- Task: lead vacuum from a hose into the open lower end of a hollow spindle that turns at up to 8,000 rpm.
- Datum: the spindle's axis and the underside of the mounting plate; heights upward.
- Plate: 6 mm thick, with a 30 mm bore on the axis and M3 threads at ±13, ±13 mm. Another part, with a 30 mm bore of its own, stands on the plate above.
- Spindle: 6 mm tail, ending at −6.
- Lip seal, bought: 6 × 16 × 7 mm, to sit from −5 to +2, centred on the spindle.
- Spindle nut: 15.0 mm across corners, underside at +4, turning.
- Hose fitting: M5 thread, 4 mm long, 2.5 mm bore, 12 mm hexagon, pointing sideways.
- Free space below: to −47.
- Vacuum 0.7 bar below the room's pressure. Drops of solvent come down the bore and must not collect.
- 100 a year.

A lip seal lasts only if it is concentric, so the chamber centres itself. A spigot of 29.97 mm enters the plate's 30 mm bore, and the seal's 16 mm seat is turned in the same chucking. The spigot ends 0.5 mm below the plate's top, so it can't catch in the part above.

Below the seal is a well, 10 mm wide, with its floor at −11. The M5 port lies at −10, and its 4.2 mm passage dips 1.1 mm under that floor, so the well runs dry. The fitting's 2.5 mm bore starts 0.85 mm above the passage's underside, so up to 0.04 ml, a drop or two, stays in the passage. It can't build up: the bore's lower edge is at −11.25, still 0.25 mm under the well's floor, and whatever follows runs out to the hose. Above the seal the bore opens to 20 mm and clears the nut by 2.5 mm all round and 1 mm below.

The body is 44 mm in diameter with two flats 40 mm apart, one of which seats the fitting. Four 3.4 mm holes run right through for screws from below.

The vacuum pulls with only 0.07 N/mm² × 201 mm² = 14 N, so 6061-T6 bar is enough. It is turned, then milled for the flats and drilled.

The model, in OpenSCAD:

```openscad
// Vacuum chamber. The origin lies on the spindle's axis in the chamber's underside, 15 mm below the plate's; z points up.
// Constants ending in _Z or _TOP are heights above the bench, where the plate's underside lies at 62.

$fn = 96;

eps = 0.01;
SIDES = [-1, 1];
CLEAR_3 = 3.4;  // clearance hole
PITCH_5 = 0.8;
EDGE = 0.3;
LEAD = 0.5;
DRILL_POINT = 118;
SEAL_LEAD = 1;  // length of the taper that leads a seal in
PLATE_Z = 62;
PLATE_T = 6;
PLATE_TOP = PLATE_Z + PLATE_T;
REGISTER = 30;
CHAMBER_D = 44;
CHAMBER_FLATS = 40;
CHAMBER_Z = 47;
PORT_Z = 52;
CHAMBER_TOP = PLATE_TOP - 0.5;
CHAMBER_SPIGOT = REGISTER - 0.03;  // the spigot centres the seal in the plate's register, and ends short of the part above
NUT_ROOM = 20;
NUT_ROOM_Z = 65;
WELL_D = 10;
WELL_Z = 51;  // the port's lower edge lies under the well's floor, so that the well runs dry into the hose
PORT = 5;
PORT_THREAD = 7;
CHAMBER_SCREWS = [for (sx = SIDES, sy = SIDES) [sx * 13, sy * 13]];
SEAL_OD = 16;
SEAL_Z = 57;

floor = WELL_Z - CHAMBER_Z;
port = PORT_Z - CHAMBER_Z;
seal = SEAL_Z - CHAMBER_Z;
face = PLATE_Z - CHAMBER_Z;
mouth = NUT_ROOM_Z - CHAMBER_Z;
top = CHAMBER_TOP - CHAMBER_Z;
well = WELL_D / 2;
room = NUT_ROOM / 2;
spigot = CHAMBER_SPIGOT / 2;

// What a twist drill takes out, with its point, at that depth below the origin.
module drilling(diameter, depth) {
    radius = diameter / 2;
    point = depth + radius / tan(DRILL_POINT / 2);
    rotate_extrude()
        polygon([[0, LEAD], [0, -point], [radius, -depth], [radius, LEAD]]);
}

module body() {
    rotate_extrude()
        polygon([
            [0, 0], [CHAMBER_D / 2 - EDGE, 0], [CHAMBER_D / 2, EDGE],
            [CHAMBER_D / 2, face], [spigot, face],
            [spigot, top - EDGE], [spigot - EDGE, top],
            [room, top], [room, mouth],
            [SEAL_OD / 2 + EDGE, mouth], [SEAL_OD / 2, mouth - SEAL_LEAD],
            [SEAL_OD / 2, seal], [well, seal], [well, floor], [0, floor]
        ]);
}

difference() {
    intersection() {
        body();
        translate([-CHAMBER_FLATS / 2, -CHAMBER_D, -1])
            cube([CHAMBER_FLATS, 2 * CHAMBER_D, top + 2]);
    }

    translate([CHAMBER_FLATS / 2, 0, port])
        rotate([0, 90, 0]) {
            translate([0, 0, -PORT_THREAD])
                cylinder(d = PORT, h = PORT_THREAD + LEAD + eps);
            drilling(PORT - PITCH_5, CHAMBER_FLATS / 2);
        }

    for (p = CHAMBER_SCREWS)
        translate([p[0], p[1], -eps])
            cylinder(d = CLEAR_3, h = top + 2 * eps);
}
```
